A caster's bearing housing hangs between two parallel rails of a cart's frame. Please design the plate that carries it.

Datum: the swivel axis, at the level of the rails' undersides. The rails are 25.4 mm T-slot running in x, with centre lines at y = ±85.2, and take M6 slot nuts.

The housing stands on the datum level between them. Its flange is 90 mm in diameter, with four M6 threads on a 76 mm circle at 45° to x. Its 47 mm bore is open below, so this part must also hold up the lower bearing's outer ring, which is 29.6 mm inside. A 26 mm pin passes through and turns.

The pin's 62 mm flange turns 11.6 mm below the datum. Knocks of 175 N m come from any direction, on top of 320 N of weight. Muddy; four a year.

A knock from front or rear twists the plate between housing and rails. Each arm takes half of 175 N m, and a strip 100 mm wide and 5 mm thick sees 3 × 87,500 / (100 × 5²) = 105 MPa in shear. S235 would yield at about 136 MPa, S355 at about 205 MPa, so I take S355.

A side knock gives 1.03 kN at each rail, and the weight adds 0.16 kN. On the side where the housing lifts, it pulls the plate up by its screws, 58.3 mm from the rail's centre line, and their holes leave 86.8 mm of width. That bends the plate to 6 × 1,187 × 58.3 / (86.8 × 5²) = 191 MPa, and S355 yields at 355 MPa.

The outline is 100 × 195.8 mm, flush with the rails' outer faces. Four screws go into the rails at x = ±36, four into the housing.

The 41 mm centre hole leaves a 3 mm ledge under the bearing's outer ring and clears the pin by 7.5 mm. With button heads the underside stays 3.3 mm above the turning flange.

It is laser-cut, tumbled and zinc plated.

The part in CadQuery (millimetres):

```python
"""Caster plate. z = 0 is its underside, 5 mm below the datum."""

import cadquery as cq

M6_CLEAR = 6.6
PLATE = 5  # all joining plates, aluminium and steel
RAIL = 25.4
HUB_SPAN = 135
FRAME = 1219.2
OUTER_Y = (FRAME - RAIL) / 2
INNER_Y = OUTER_Y - RAIL - HUB_SPAN - 2 * PLATE
WHEEL_Y = (OUTER_Y + INNER_Y) / 2
PLATE_CORNER = 3
HOUSING_LIP_D = 41
HOUSING_CIRCLE = 76
CASTER_PLATE_LONG, CASTER_SCREW_AT = 100, 36

result = (
    cq.Workplane("XY")
    .box(
        CASTER_PLATE_LONG,
        2 * (OUTER_Y - WHEEL_Y) + RAIL,
        PLATE,
        centered=(True, True, False),
    )
    .edges("|Z")
    .fillet(PLATE_CORNER)
    .faces(">Z")
    .workplane()
    .rect(2 * CASTER_SCREW_AT, 2 * (OUTER_Y - WHEEL_Y), forConstruction=True)
    .vertices()
    .hole(M6_CLEAR)
    .faces(">Z")
    .workplane()
    .polarArray(HOUSING_CIRCLE / 2, 45, 360, 4)
    .hole(M6_CLEAR)
    .faces(">Z")
    .workplane()
    .hole(HOUSING_LIP_D)
)
```
